A small brass lamp stands on a shelf or hangs from whatever is there. Design its hanger.

- It is linked to a fixed eye on top of the lamp, made of 2 mm wire with a 5.4 mm opening. It must swing freely there and never come off.
- It hangs on any peg or rail up to 10 mm thick.
- Let go, it folds down over the cap by itself. Folded, it may reach 70 mm from the lamp's axis, because of the carton.
- A black silicone end cap, 6 mm outside, 10.5 mm long and with a 3.8 mm bore 9 mm deep, is pushed on the free end.
- A 20 N pull must not bend it for good.
- 2,000 a year, polished, without dedicated dies.

One piece of rod can make loop, shank and bow, all in one plane, on a wire former. I choose 4 mm C260 brass. It turns freely in the 5.4 mm eye and stretches the end cap's 3.8 mm bore enough to hold it.

The loop is 11 mm inside. Its end stops about 1.2 mm short of the shank, so the eye's 2 mm wire can't escape.

The bow has a centreline radius of 19.3 mm and is set in line with the loop, so the lamp hangs straight below the peg. A straight tail of 14 mm takes the end cap. Between that cap and the loop the mouth is 13 mm wide, which passes a 10 mm rail.

The pull bends the bow most at its side: 20 x 19.3 / 6.28 = 61 MPa, well below the yield of drawn rod. From the eye the hook reaches 58 mm, within the carton's limit.

CAD program (OpenSCAD, mm):

```openscad
// Hook. Tail, bow, shank and loop, flat along +x; the origin is where the loop passes through the eye.

$fn = 96;

EDGE = 0.3;  // chamfer on the rod's two ends
HOOK_D = 4;
LOOP_R = 7.5;
BOW_R = 19.3;
BOW_AT = 37;
HOOK_TAIL = 14;
HOOK_STUB = 1.6;  // the loop's end stops a little short of the shank
LOOP_START = 42;
BOW_START = asin((LOOP_R + BOW_R) / (BOW_AT - LOOP_R));
HOOK_TIP = [BOW_AT - HOOK_TAIL, BOW_R, 0];
SHANK = sqrt(pow(BOW_AT - LOOP_R, 2) - pow(LOOP_R + BOW_R, 2));
eps = 0.01;

// Straight rod up from z = 0, chamfered there, running eps into the next piece
module rod_end(length) {
    hull() {
        cylinder(h = length + eps, d = HOOK_D - 2 * EDGE);
        translate([0, 0, EDGE])
            cylinder(h = length + eps - EDGE, d = HOOK_D);
    }
}

// Rod bent around the z axis, counterclockwise from +x
module bend(radius, angle) {
    rotate_extrude(angle = angle)
        translate([radius, 0])
            circle(d = HOOK_D);
}

union() {
    // tail
    translate(HOOK_TIP)
        rotate([0, 90, 0])
            rod_end(HOOK_TAIL);

    // bow
    translate([BOW_AT, 0, 0])
        rotate(-90 - BOW_START)
            bend(BOW_R, 180 + BOW_START);

    translate([LOOP_R, 0, 0]) {
        // shank and loop
        rotate(90 - BOW_START) {
            translate([LOOP_R, eps, 0])
                rotate([90, 0, 0])
                    cylinder(h = SHANK + 2 * eps, d = HOOK_D);
            bend(LOOP_R, 180 + LOOP_START + BOW_START);
        }

        // stub
        rotate(LOOP_START - 90)
            translate([LOOP_R, HOOK_STUB, 0])
                rotate([90, 0, 0])
                    rod_end(HOOK_STUB);
    }
}
```
